- Job: closes the bottom of a pneumatic gripper's cylinder and leads air under the piston.
- The cylinder is an oval, 32 mm along x and 28 mm across, centred on the datum axis.
- An air drilling of Ø2.5 ends at (20, 0), outside the oval. Its air must reach the piston even when that rests 0.5 mm above the plate.
- A second Ø2.5 drilling, for the air over the piston, ends at (-20, 0). Gasket and plate must keep it shut.
- The plate lies in a pocket 46.4 mm wide along x, open at both ends, in a body 42 mm across. The pocket is 3.5 mm deep, including a gasket squeezed to 0.5 mm whose opening is 0.7 mm larger all round than the oval.
- M3 threads in the body at (±15, ±15.5).
- The outside must lie flush, since the gripper is bolted down on that face.
- 6 bar, moist air; 2,000 a year.

Air at 0.6 N/mm² on the gasket's opening of about 797 mm² pushes with 478 N, or 120 N on each M3 screw. Until the gripper is bolted down, the screws alone hold the plate. Half the load, 239 N, then bends it about the line y = 0, on a lever of 15.5 - 6.4 = 9.1 mm from the screws to the middle of that half's area. Over the 36 mm that the slot leaves at full thickness, a 3 mm plate sees 6 × 239 × 9.1 / (36 × 3²) = 40 MPa. That suits plain 6061-T6, laser cut to 46 × 42 mm.

The screw holes are countersunk so that nothing stands out of the mounting face.

The one milled feature is a slot 3 mm wide and 1.2 mm deep. It starts under the air drilling and ends at x = 11.5, which is 4.5 mm inside the cylinder's edge, so air gets under the piston in its lowest place. With the same slot cut in the gasket, the passage is 3 × 1.7 = 5.1 mm², no tighter than the 4.9 mm² drilling that feeds it. At x = -20 plate and gasket stay whole, and shut the other drilling.

The model, in CadQuery:

```python
"""End plate."""

import cadquery as cq

CLEAR = {2: 2.4, 2.5: 2.9, 3: 3.4, 4: 4.5, 5: 5.5, 6: 6.6, 8: 9, 10: 11}
BODY = (96, 42, 49)
END_PLATE = (46, 3, 0.5)  # long, thick, gasket
END_SCREWS = (15, 15.5)
AIR_PORTS = (20, 9)
AIR_SLOT = (7, 3, 1.2)  # in the end plate, leads the opening air under the piston: between its ends' centres, wide, deep


def four(x, y):
    return [(x, y), (-x, y), (-x, -y), (x, -y)]


plate = (
    cq.Workplane("XY")
    .box(END_PLATE[0], BODY[1], END_PLATE[1], centered=(True, True, False))
    .faces(">Z")
    .workplane(origin=(0, 0, 0))
    .center(AIR_PORTS[0] - AIR_SLOT[0] / 2, 0)
    .slot2D(AIR_SLOT[0] + AIR_SLOT[1], AIR_SLOT[1])
    .cutBlind(-AIR_SLOT[2])
    .faces("<Z")
    .workplane(origin=(0, 0, 0))
    .pushPoints(four(*END_SCREWS))
    .cskHole(CLEAR[3], 6.9, 90)
)

result = plate
```
